- The flooded ASA shell of a pool robot has air slots in its left shoulder, to let air out as it sinks. A pump inside the shell would also suck unfiltered water in through them. This part must throttle that and still let air escape.
- Datum: the robot's centre; x to the nose, y to the left.
- Slots: three in a row, 4.5 mm wide, from x = 44 to 150 at y = 87 to 92, then bending outward to (168, 101).
- Outboard of the slots, the shell is a 3.4 mm floor that falls 9° to the side and 1° to the nose. Inboard, the roof's underside lies a few millimetres higher.
- No load beyond the pump's slight suction; chlorinated water and sun.
- 20,000 a year, fixed for life.

A trough under the slots does both jobs. Its 1.8 mm floor lies against the underside of the shell's sloping floor, and a wall of about the same thickness rises inboard of the slots. That wall stops 0.5 mm short of the roof. Air collects at the top and leaves over it, while the pump sees a gap of roughly 65 mm² along the wall instead of more than 500 mm² of slot.

It is moulded in ASA so that it can be welded to the ASA shell. From x = 82 to 152 the floor reaches about 5 mm past the slots, which gives the weld its land. The wall bends outward with the last slot. The inside corner between floor and wall is rounded by 1 mm.

The part in CadQuery (millimetres):

```python
"""Left liner, as it lies in the robot: x and y from the robot's centre, z up from the pool floor under the wheels."""

import math
import cadquery as cq

WALL = 3.4
SLIM_DRAFT = math.tan(math.radians(0.6))  # on both sides of the wall
RIB_COVE = 1
PANEL = [(-221.3, 54), (-220.3, 70), (-216, 88), (-209.5, 102), (-200, 116), (-178, 134), (-145, 145), (-80, 149), (0, 151), (80, 153),
         (125, 152), (150, 147), (172, 136), (194, 116), (203.5, 102), (210, 88), (214.3, 70), (215.3, 54)]
DECK = {0: PANEL, 34: PANEL,
        58: [(-221.3, 54), (-220.3, 70), (-216, 88), (-209.5, 103), (-200, 117), (-178, 135), (-145, 146), (-80, 150), (0, 151), (80, 153),
             (125, 153), (151, 148), (173, 137), (194, 117), (203.5, 103), (210, 88), (214.3, 70), (215.3, 54)],
        76: [(-221.3, 54), (-220.3, 70), (-217, 89), (-211, 105), (-201, 121), (-179, 138), (-145, 149), (-80, 151), (0, 152), (80, 154),
             (127, 157), (154, 155), (179, 146), (202, 126), (213, 108), (220, 90), (224.3, 70), (225.3, 54)],
        91: [(-221.3, 54), (-220.3, 70), (-217, 89), (-211, 105), (-201, 121), (-179, 136), (-145, 145), (-80, 146), (0, 147), (80, 149),
             (127, 151), (153, 150), (178, 143), (201, 125), (212.5, 107), (219.5, 89.5), (223.7, 70), (224.6, 54)],
        112: [(-221.3, 54), (-220.3, 70), (-217, 89), (-211, 105), (-201, 120), (-179, 133), (-145, 139), (-80, 139), (0, 140), (80, 143),
              (126, 145), (152, 144), (177, 138), (200, 123), (212, 106), (219, 89), (222.6, 70), (223.4, 54)],
        150: [(-221.3, 54), (-220.3, 70), (-217, 88), (-211.5, 102), (-202, 115), (-179, 124), (-145, 127), (-80, 127), (0, 127), (80, 129),
              (124, 130), (149, 129), (173, 124), (195, 112), (207, 99), (214, 85), (218, 69), (219, 54)]}
DECK_STEPS = (0, 12, 24, 34, 43, 51, 58, 64, 68, 72, 76, 81, 87, 94, 103, 113, 125, 137, 150)
SCOOP = [(24, 91.5), (149, 90), (154, 91.7), (182, 121), (150, 135), (24, 135)]
SCOOP_Z, SCOOP_FALL, SCOOP_TILT = 147.5, 1, 9  # its floor at the first corner, and its slopes in degrees toward nose and side
LINER_BACK = [(44.4, 84.5), (150, 83.3), (157.5, 85.8), (169.5, 98.3)]
LINER_LAP, LINER_T = [(163.5, 105.5), (152, 97), (82, 97), (62, 92), (44.4, 92)], 1.8


def between(table, at):
    """The points of a table at any station, on curves through its rows that never overshoot them."""
    keys = list(table)
    rows = [[v for point in table[k] for v in point] for k in keys]
    rates = [[(b - a) / (k1 - k0) for a, b in zip(r0, r1)] for k0, k1, r0, r1 in zip(keys, keys[1:], rows, rows[1:])]
    slopes = [rates[0], *([2 * p * q / (p + q) if p * q > 0 else 0 for p, q in zip(a, b)] for a, b in zip(rates, rates[1:])), rates[-1]]
    i = min(sum(k <= at for k in keys), len(keys) - 1) - 1
    h = keys[i + 1] - keys[i]
    t = (at - keys[i]) / h
    values = [(1 + 2 * t) * (1 - t) ** 2 * a + t * (1 - t) ** 2 * h * p + t * t * (3 - 2 * t) * b + t * t * (t - 1) * h * q
              for a, b, p, q in zip(rows[i], rows[i + 1], slopes[i], slopes[i + 1])]
    return [cq.Vector(u, v) for u, v in zip(values[::2], values[1::2])]


def inset(points, by, drift=None):
    """An open run of points, moved to its left by a wall; drift is how fast each point moves from section to section."""
    moved = []
    for i, point in enumerate(points):
        ways = [(b - a).normalized() for a, b in zip(points[max(i - 1, 0):i + 1], points[max(i, 1):i + 2])]
        lefts = [cq.Vector(-way.y, way.x) for way in (ways[0], ways[-1])]
        first, second = (by * math.hypot(1, drift[i].dot(left) if drift else 0) for left in lefts)
        middle, turn = (lefts[0] + lefts[1]).normalized(), lefts[0] - lefts[1]
        step = middle * ((first + second) / 2 / middle.dot(lefts[0]))
        if turn.Length > 0.5:  # a crease: each side keeps its own wall
            step += turn * ((first - second) / turn.Length ** 2)
        moved.append(point + step)
    return moved


def sections(run_at, steps, wall):
    """The run of points at each step, less a wall."""
    runs = [run_at(s) for s in steps]
    drifts = [[(b - a) * (1 / (hi - lo)) for a, b in zip(run_at(lo), run_at(hi))]
              for lo, hi in ((max(s - 1, steps[0]), min(s + 1, steps[-1])) for s in steps)]
    return [inset(run, wall, drift) for run, drift in zip(runs, drifts)]


def deck(wall):
    steps = [*(-y for y in reversed(DECK_STEPS[1:])), *DECK_STEPS]
    spacing = [sum(math.dist(a, b) for a, b in zip(PANEL[::-1][:i], PANEL[::-1][1:])) for i in range(len(PANEL))]
    wires = []
    for y, run in zip(steps, sections(lambda y: between(DECK, abs(y))[::-1], steps, wall)):
        points = [cq.Vector(p.x, y, p.y) for p in run]
        wires.append(cq.Wire.assembleEdges([cq.Edge.makeSpline(points, parameters=spacing), cq.Edge.makeLine(points[-1], points[0])]))
    return cq.Workplane(obj=cq.Solid.makeLoft(wires))


def scoop_slab(z0, z1):
    """The room between two planes that lie like the scoop's floor, at these heights above it."""
    lie = (cq.Location((*SCOOP[0], SCOOP_Z))
           * cq.Location((0, 0, 0), (1, 0, 0), -SCOOP_TILT)
           * cq.Location((0, 0, 0), (0, 1, 0), SCOOP_FALL))
    return cq.Workplane(cq.Plane(lie)).workplane(offset=z0).moveTo(80, 5).rect(240, 130).extrude(z1 - z0)


# It throttles the pump's suction at the three slots; air still leaves over its wall
back = [cq.Vector(*p) for p in LINER_BACK]
wall = [cq.Wire.makePolygon([p + cq.Vector(0, 0, z) for p in inset(back, lean) + inset(back, LINER_T + 0.2 - lean)[::-1]], close=True)
        for z, lean in ((136, 0), (156, 20 * SLIM_DRAFT))]
lap = [LINER_LAP[-1], *((p.x, p.y) for p in inset(back, 1)), *LINER_LAP[:-1]]

liner = cq.Workplane(obj=cq.Solid.makeLoft(wall, True)).intersect(scoop_slab(-WALL - LINER_T, 20))
liner = liner.union(
    cq.Workplane("XY", origin=(0, 0, 130)).polyline(lap).close().extrude(25).intersect(scoop_slab(-WALL - LINER_T, -WALL))
)

# The cove along the foot of the wall
foot = [liner.edges(cq.selectors.NearestToPointSelector(p)).val()
        for p in ((97, 85.9, 143.7), (153.1, 86.4, 142.6), (162.3, 93.6, 141.3))]
liner = liner.newObject(foot).fillet(RIB_COVE)

liner = liner.intersect(deck(WALL + 0.5))
liner = liner.intersect(cq.Workplane("YZ").workplane(offset=LINER_BACK[0][0] + 0.1).rect(400, 400).extrude(200))

result = liner
```
